Rain and dust must stay out of the joint between a surveying instrument's cast upright and its plastic side cover, and this part seals it, two per instrument and 8,000 a year. The joint is flat and 226 mm high, with sides that are arcs of 850 mm radius, 71.4 mm apart at their widest 88.5 mm up, and a round bulge of 43.5 mm radius centred 170.5 mm up; the upright's wall is 3.6 mm thick, and the cover's rim that faces it 2.3 mm. Five round pads on the cover, 6.2 mm across, hold the joint open by 0.8 mm: one on the centre line 219.5 mm up, two 28 mm either side at 105.5 mm, and two 21 mm either side at 7 mm. Covers come off for service, and the range is -20 to +50 °C.

The pads already fix the gap, so the seal only has to fill it without pushing the plastic cover out of shape. Soft closed-cell foam does that: 1.2 mm thick, it is squeezed by a third to 0.8 mm. It is flat, so a steel-rule die cuts it from sheet in one stroke.

The band is 3.4 mm wide, just inside the 3.6 mm wall, and follows the edge all round, bulge included. The cover's rim holds and squeezes only its outer 2.3 mm, which is the width that seals; the inner 1.1 mm hangs free. A band that thin is floppy and hard to place. Five eyes solve this: their 6.3 mm holes slip over the cover's pads and put the whole outline where it belongs. Each eye is 12.6 mm across and runs into the band, so the gasket stays in one piece. The cover's side is self-adhesive, and the gasket comes away with the cover at service.

The model, in FreeCAD:

```python
"""Cover gasket. Heights count from the underside of the instrument's levelling base, so the joint's lower edge lies at y = 69.5."""

import math
import FreeCAD as App
import Part
from FreeCAD import Vector

SEAT_Z = 44  # where the instrument sits on its levelling base
AXIS_Z = SEAT_Z + 196
GASKET_T = 1.2
GASKET_WEB = 3.2
FLOOR_Z = 69.5
TOP_Z = 295.5
FLANK_Y = 35.7
FLANK_Z = 158
FLANK_R = 850
DRUM_R = 43.5
COVER_SCREWS = [(0, 289, 85), (-28, 175, 95), (28, 175, 95), (-21, 76.5, 85), (21, 76.5, 85)]  # y, z, x of the head's seat
COVER_PAD = 6.2


def discs(d, *points):
    return [Part.makeCylinder(d / 2, GASKET_T, Vector(x, y, 0)) for x, y in points]


def flanks(inset):
    """An upright seen from the side: two long arcs, closed at its ends."""
    arc = [
        Vector(FLANK_Y - FLANK_R + math.sqrt((FLANK_R - inset) ** 2 - (z - FLANK_Z) ** 2), z, 0)
        for z in (FLOOR_Z + inset, FLANK_Z, TOP_Z - inset)
    ]
    far = [Vector(-p.x, p.y, 0) for p in arc]
    wire = Part.Wire([
        Part.Arc(*arc).toShape(),
        Part.LineSegment(arc[2], far[2]).toShape(),
        Part.Arc(*far[::-1]).toShape(),
        Part.LineSegment(far[0], arc[0]).toShape(),
    ])
    return Part.Face(wire).extrude(Vector(0, 0, GASKET_T))


def cover_seam(inset):
    drum = discs(2 * (DRUM_R - inset), (0, AXIS_Z))[0]
    return flanks(inset).fuse(drum).removeSplitter()


pads = [screw[:2] for screw in COVER_SCREWS]

# x across, y up; self-adhesive on the cover's side, and placed by its eyes on the cover's five pads
gasket = cover_seam(0).cut(cover_seam(GASKET_WEB + 0.2))
gasket = gasket.multiFuse(discs(COVER_PAD + 2 * GASKET_WEB, *pads)).removeSplitter()
gasket = gasket.cut(discs(COVER_PAD + 0.1, *pads))

result = gasket
Part.show(result)
```
